- Makes up the first and last of four packs in a six-pole rotor core; each pack carries one row of six magnets.
- Shaft seat: 28 mm diameter, with one keyway 4 mm wide and 1.4 mm deep.
- Magnets: 18 mm wide, with an inner face of 20.05 mm radius, glued on. Seen from the rear, the last row is turned 7.5° one way from the keyway, the first row 7.5° the other way.
- The two middle packs use a similar sheet with a smaller angle; the two must not be mixed up.
- Peak torque is 17 N m over the core's 124 sheets.
- The stator's slots make the flux ripple in this part.
- 310,000 a year.

One sheet serves both packs, because turning it over changes +7.5° into -7.5°. That saves a die.

It is stamped from 0.5 mm electrical steel M400-50A, whose thin varnished layers keep the ripple's eddy currents small. The outside is 40 mm across. Six noses, 1 mm high, stand between the magnets and leave them 18.2 mm, so the sheet itself places each row while the glue sets.

The bore is 28.04 mm, to slide on. A tongue 3.96 mm wide reaches 1.3 mm into the keyway and clears its floor by 0.1 mm. At peak each sheet passes 17 / 124 = 0.14 N m, about 10 N on the 0.58 mm² of tongue that meets the keyway's side, or 18 MPa.

A 1.5 mm hole lies in line with one magnet position. Its place differs from that in the middle packs' sheet, so a wrong or turned sheet shows in the stack.

CAD program (CadQuery, mm):

```python
"""Outer rotor lamination."""

from math import cos, lcm, radians, sin
import cadquery as cq

SHEET = 0.5
TEETH = 9
POLES, CORE_D, MAGNET_T, MAGNET_W, MAGNET_ROWS, NOSE_H = 6, 40, 4.7, 18, 4, 1
MAGNET_SIDE_PLAY = 0.2
COG_ANGLE = 360 / lcm(TEETH, POLES)
ROW_ANGLES = [(row - (MAGNET_ROWS - 1) / 2) * COG_ANGLE / MAGNET_ROWS for row in range(MAGNET_ROWS)]
MARK_D = 1.5
CORE_SEAT_D = 28
CORE_PLAY = 0.04
TONGUE_W, TONGUE_DEPTH = 4, 1.3


def polar(r, angle):
    return r * cos(radians(angle)), r * sin(radians(angle))


step = ROW_ANGLES[3]
marked_pole = 2

lamination = (
    cq.Workplane("XY")
    .circle(CORE_D / 2 + NOSE_H)
    .extrude(SHEET)
    .polarArray(CORE_D / 2 + NOSE_H, 90 + step, 360, POLES)
    .rect(2 * MAGNET_T, MAGNET_W + MAGNET_SIDE_PLAY)
    .cutBlind(SHEET)
    .union(cq.Workplane("XY").circle(CORE_D / 2).extrude(SHEET))
    .moveTo(0, 0)
    .circle((CORE_SEAT_D + CORE_PLAY) / 2)
    .cutBlind(SHEET)
    .moveTo(0, CORE_SEAT_D / 2)
    .rect(TONGUE_W - CORE_PLAY, 2 * TONGUE_DEPTH)
    .extrude(SHEET)
    .moveTo(*polar((CORE_D + CORE_SEAT_D) / 4, 90 + step + 360 * marked_pole / POLES))
    .circle(MARK_D / 2)
    .cutBlind(SHEET)
)

result = lamination
```
